A technician pulls a server power supply out of its bay by this handle, which stands in front of the cooling fan. Datum: middle of the pivot axis, x right, y back, z up, in mm.
- Two steel ears, 0.8 thick, with outer faces at x ±21.9. Each is rounded to radius 3.2 about the axis and runs back with edges at z ±3.2. Nothing may stand outside them.
- The front panel's face stands at y 7. A rib widens the right ear from y 5.2 back, between z -7.8 and 10.2.
- Pivots are 3 mm shoulders. A spring washer, 0.5 when fitted, lies inside each ear.
- Turns from level to upright, 90°, with a stop at both ends, and stays where it is put.
- Fan screw heads, 5.6 across, stand at x ±16, z 17.2 and come forward to y 2.6.
- Reach no more than 28 in front of the axis; room for two fingers.
- Pull of 100 N. Exhaust air to 70 °C; flame class V-0.
- 200,000 a year.

A moulded loop in black PA6-GF30 V0 gives grip, lugs and stops in one piece. It is 43.8 mm wide, flush with the ears, and reaches 23 mm forward. The opening between the arms is 34.8 mm, enough for two fingers.

The bar is 6 × 5 mm. Taken as a beam between the arms, 100 N gives 100 × 39.3 / 4 = 980 N·mm, or about 39 MPa at its cored middle, against roughly 100 MPa for the material. The 5 mm height has a limit: upright, a plain back would pass the screw heads with only 0.1 mm. That is too little: the pivot holes have 0.1 mm of play, and the stop bears only 4.6 mm behind the axis, so the bar can tip back 0.1 × 20 / 4.6 = 0.4 mm and would strike the heads. The top face is therefore sunk by 0.8 mm where it meets them, from x ±12.5 to ±19.5 and y -13.7 to -20.7. That leaves 0.9 mm, and 0.5 mm with the bar tipped back. The bar loses height only beyond x ±12.5, where the same beam carries 50 × 7.15 = 360 N·mm, or about 16 MPa.

Each lug has a recess 1.3 mm deep for ear and washer. Two edges of the recess, 3.2 mm from the axis, meet the ear's lower edge when level and its upper edge when upright.

Pockets from above, and one under the bar, keep the walls of arms and bar near 1.2 mm so that they don't sink. The lugs stay solid, mostly 3 to 4 mm thick round the pivot holes, so they can sink a little and are the last to cool. The mould parts in the middle plane with 1° of draft, and slides form recesses and pivot holes.

The part in CadQuery (millimetres):

```python
"""Handle. A cored loop on two lugs; its origin is the middle of the pivot axis."""

import cadquery as cq

T = 0.8  # thickness of the ears
PLAY = 0.2
FAN_X = 21.9
EAR_R = 3.2
PIVOT_D = 3
HANDLE_W, HANDLE_REACH, HANDLE_H, ARM_W, BAR_W, HANDLE_WALL = 2 * FAN_X, 23, 5, 4.5, 6, 1.2
POCKET_R, POCKET_FLOOR_R = 0.8, HANDLE_WALL / 2  # the pockets' corners, and their floors' edges
LUG_W = 6.3
LUG_H = 12
LUG_FRONT = 5
LUG_BACK = 4.6
WASHER_T = 0.5
SCREW_X, SCREW_Z = 16, 17.2  # the fan screws' heads, from the pivot axis
RELIEF_W, RELIEF_DEPTH = 7, 0.8


def outline(*corners):
    """A polygon; a corner's third number is its radius."""
    sketch = cq.Sketch().polygon([c[:2] for c in corners + corners[:1]])
    for u, v, radius in (c for c in corners if c[2:] and c[2]):
        sketch.reset().vertices(cq.selectors.NearestToPointSelector((u, v, 0))).fillet(radius)
    return sketch.reset()


def ear_seat():
    """The recess in a lug for its ear, about the pivot; its two edges stop the handle level and folded."""
    return outline((-EAR_R, -EAR_R, EAR_R - 0.4), (LUG_H, -EAR_R), (LUG_H, LUG_H), (-LUG_H, LUG_H), (-LUG_H, LUG_BACK), (-EAR_R, LUG_BACK))


w, h, bar, wall = HANDLE_W / 2, HANDLE_H / 2, -HANDLE_REACH, HANDLE_WALL
arm, lug, pocket = w - ARM_W, w - LUG_W, w - 10

lug_profile = (
    cq.Workplane("XZ")
    .polyline([(w, -LUG_H / 2), (w, LUG_H / 2), (w - 2.5, LUG_H / 2), (lug, h), (lug, -h), (w - 2.5, -LUG_H / 2)])
    .close()
    .extrude(LUG_H, both=True)
)
# clears the panel as the handle folds
clearance = (
    cq.Workplane("YZ")
    .polyline([(LUG_BACK, 0), (LUG_BACK, LUG_H), (LUG_BACK - EAR_R, LUG_H)])
    .close()
    .extrude(w)
)
lugs = (
    cq.Workplane("XY")
    .center((lug + w) / 2, (LUG_BACK - LUG_FRONT) / 2)
    .rect(LUG_W, LUG_FRONT + LUG_BACK)
    .extrude(LUG_H / 2, both=True, taper=1)
    .intersect(lug_profile)
    .cut(clearance)
    .mirror("YZ", union=True)
)

pockets = [
    cq.Workplane("XY", origin=(0, 0, h))
    .placeSketch(outline(*[(x, y, POCKET_R) for x, y in corners]))
    .extrude(1.4 - HANDLE_H, taper=1)
    .faces("<Z")
    .edges()
    .fillet(POCKET_FLOOR_R)
    for corners in (
        [(w - wall, -LUG_FRONT - wall), (arm + wall, -LUG_FRONT - wall), (arm + wall, bar + BAR_W - 0.6), (w - wall, bar + 3.6)],
        [(pocket, bar + wall), (w - 3, bar + wall), (w - 1.8, bar + 2.6), (arm, bar + BAR_W - wall), (pocket, bar + BAR_W - wall)],
    )
]

# under the ribbed middle
core = (
    cq.Workplane("XY", origin=(0, bar + BAR_W / 2, -h))
    .placeSketch(cq.Sketch().rect(2 * (pocket - 1), BAR_W - 2 * wall).vertices().fillet(POCKET_R).reset())
    .extrude(HANDLE_H - 1.8, taper=1)
    .faces(">Z")
    .edges()
    .fillet(POCKET_FLOOR_R)
)

right = [
    (w - 2.5, bar, 0.5), (w, bar + 2.5, 0.5), (w, 0), (lug, 0), (lug, -LUG_FRONT),
    (arm, -LUG_FRONT - 3, 2), (arm, bar + BAR_W + 2, 1), (arm - 2, bar + BAR_W, 1),
]
left = [(-c[0], *c[1:]) for c in reversed(right)]

seat = cq.Workplane("YZ", origin=(w - T - WASHER_T, 0, 0)).placeSketch(ear_seat()).extrude(T + WASHER_T)
pivot = cq.Workplane("YZ").circle((PIVOT_D + PLAY) / 2).extrude(w, both=True)
grooves = (
    cq.Workplane("XY", origin=(0, bar + BAR_W / 2, h))
    .rarray(1, 2.2, 1, 2)
    .rect(2 * pocket - 2.8, 1.1)
    .extrude(-0.3)
)
# clears a fan screw's head when the handle is upright, even tipped back by the pivots' play
relief = (
    cq.Workplane("XY", origin=(SCREW_X, -SCREW_Z, h))
    .rect(RELIEF_W, RELIEF_W)
    .extrude(-RELIEF_DEPTH, taper=1)
)

handle = (
    cq.Workplane("XY")
    .placeSketch(outline(*right, *left))
    .extrude(h, both=True, taper=1)
    .union(lugs)
    .cut(seat)
    .cut(seat.mirror("YZ"))
    .cut(pivot)
)
for tool in [*pockets, relief]:
    handle = handle.cut(tool).cut(tool.mirror("YZ"))
handle = handle.cut(core).cut(grooves)

result = handle
```
